- Carries the small gearmotor of a scanner turret and holds its pinion at the right distance from the wheel.
- Origin: motor shaft, on the motor's front face; x towards the turret axis, mm.
- Motor face: 10 along x, 12 across, with a round boss of 4 diameter, 0.8 high. Two M1.6 threads at y = ±4.5, only 1.5 deep. M1.6 × 3 screws are in stock.
- Two M3 posts at y = ±15 end level with the motor's face.
- The turret axis is at x = 36. A fixed round body of 45 diameter stands there, true to that axis.
- Gears: module 1, 20°, with 0.3 backlash at exactly 36.
- Load: 0.18 N m at stall, and 7 N pushing the gears apart.
- Room: a circuit board begins at x = −9.5; other posts begin 31.6 from the turret axis. The wheel turns 10 above the motor's face.
- Five a year, in a dry housing.

The posts alone would not set the gears well, because their screws have 0.2 mm of play all round. So the plate reaches over to the round body with a ring of 45.2 mm bore. That allows 0.1 mm of error in the distance, and the motor's boss in its 4.2 mm hole another 0.1 mm. Together they change the backlash by 2 × 0.2 × tan 20° = 0.15 mm, half of what there is, so the gears still run free.

All the holes lie in one flat piece of 5052, laser cut in one go, so the distance between motor and ring comes from the cut and not from fitting.

The thickness follows from the motor: a 3 mm screw through 1.5 mm of sheet fills the 1.5 mm of thread and goes no deeper.

A strip of 12 × 38 mm takes the motor and the posts, and a neck 22 mm wide joins it to the ring, which is 3.9 mm wide. At stall the teeth push the pinion with 0.18/0.009 = 20 N across and 7 N away from the wheel, which gives each post 10 N along y and 3.5 N along x. The torque adds 0.18/0.03 = 6 N along x, so the worse post holds √(10² + 9.5²) = 14 N.

The part in FreeCAD (millimetres):

```python
"""Motor plate."""

import FreeCAD as App
import Part
from FreeCAD import Vector

CLEAR = {1.6: 1.8, 2: 2.2, 2.5: 2.7, 3: 3.4}  # clearance holes
CARRIER_D = 45
MODULE = 1
WHEEL_TEETH = 54
PINION_TEETH = 18
MOTOR_X = -MODULE * (WHEEL_TEETH + PINION_TEETH) / 2
MOTOR_BOSS = 4
MOTOR_SCREWS = 9
MOTOR_POSTS, MOTOR_PLATE, PILOT_RING = 30, (12, 38, 1.5), 4  # the plate's ring slips over the carrier and sets the gears' distance

width, length, thick = MOTOR_PLATE


def upright(shape):
    """The edges that run through the plate's thickness."""
    return [e for e in shape.Edges if abs(e.CenterOfMass.z - thick / 2) < 0.01]


plate = Part.makeBox(width, length, thick, Vector(-width / 2, -length / 2, 0))
plate = plate.makeFillet(3, upright(plate))
arm = Part.makeBox(-MOTOR_X, MOTOR_POSTS - 8, thick, Vector(0, -(MOTOR_POSTS - 8) / 2, 0))
ring = Part.makeCylinder(CARRIER_D / 2 + PILOT_RING, thick, Vector(-MOTOR_X, 0, 0))
plate = plate.multiFuse([arm, ring]).removeSplitter()
plate = plate.cut(Part.makeCylinder(CARRIER_D / 2 + 0.1, thick, Vector(-MOTOR_X, 0, 0)))
plate = plate.makeFillet(1, [e for e in upright(plate) if abs(abs(e.CenterOfMass.y) - MOTOR_POSTS / 2 + 4) < 0.01])

holes = [Part.makeCylinder(MOTOR_BOSS / 2 + 0.1, thick)]
for side in (-1, 1):
    holes.append(Part.makeCylinder(CLEAR[1.6] / 2, thick, Vector(0, side * MOTOR_SCREWS / 2, 0)))
    holes.append(Part.makeCylinder(CLEAR[3] / 2, thick, Vector(0, side * MOTOR_POSTS / 2, 0)))

result = plate.cut(holes)
Part.show(result)
```
